Operators fill a chiller's tank with deionised water from behind, through this neck.

- Datum: the neck's level axis where it meets the tank's rear wall.
- A stainless socket on the wall receives the neck. Its bore is 33.2 mm, from a stop 8 mm out to its end 18 mm out.
- The tank's overflow lies 15 mm above the axis. An overfilled tank must spill there, not from the neck.
- The rear panel's outer face is 49 mm out. With the cap off, the panel pulls straight back over the neck through a slot 38 mm wide, from 19 mm below the axis to 61 mm above.
- The screw cap is 39.5 mm across, with an M33 × 1.5 thread 15 mm deep. Its flat seal, 27 to 31.4 mm across, presses on the neck's end. Fingers need room round it.
- Someone may lean on the mouth with 200 N.
- 400 a year.

A level neck would spill before the overflow did, since its bore would lie below it. This one leaves the tank level, then turns up by 45°. The lowest edge of its mouth is 32 mm above the axis, 17 mm higher than the overflow.

It is one stainless steel 304 tube, 33 × 2.5 mm, bent to a radius of 50 mm, so the only joint is at the socket. The mouth's middle stands 117 mm out and 42 mm up. That leaves about 44 mm between cap and panel for fingers, and the whole neck still passes the panel's slot.

The tube's outside takes the M33 × 1.5 thread directly, over 18 mm for a cap 15 mm deep. The thread cuts in about 0.9 mm and leaves 1.6 mm of wall. The tube's end is the seal's seat.

A person leaning on the mouth bends the tube at the socket: 200 N × 99 mm / 1,700 mm³ = 12 MPa.

The model, in CadQuery:

```python
"""Fill neck. Its origin is the tube's end at the socket's stop, 8 mm out from the tank's wall; y points out and z up."""

import math
import cadquery as cq

SOCKET = 8
TANK_YS = (420, 820)
FILL_TUBE = (33, 2.5, 50)
FILL_BEND_Y = 895
FILL_RISE = 60
FILL_ANGLE = 45

d, wall, radius = FILL_TUBE
bend_y = FILL_BEND_Y - (TANK_YS[1] + SOCKET)
way_y, way_z = math.cos(math.radians(FILL_ANGLE)), math.sin(math.radians(FILL_ANGLE))
setback = radius * math.tan(math.radians(FILL_ANGLE / 2))  # from the corner to where the bend starts

# the pipe's centre line, from its end in the tank's socket
path = (
    cq.Workplane("YZ")
    .moveTo(0, 0)
    .lineTo(bend_y - setback, 0)
    .tangentArcPoint((bend_y + setback * way_y, setback * way_z), relative=False)
    .lineTo(bend_y + FILL_RISE * way_y, FILL_RISE * way_z)
)

pipe = cq.Workplane("XZ").circle(d / 2).circle(d / 2 - wall).sweep(path)

result = pipe
```
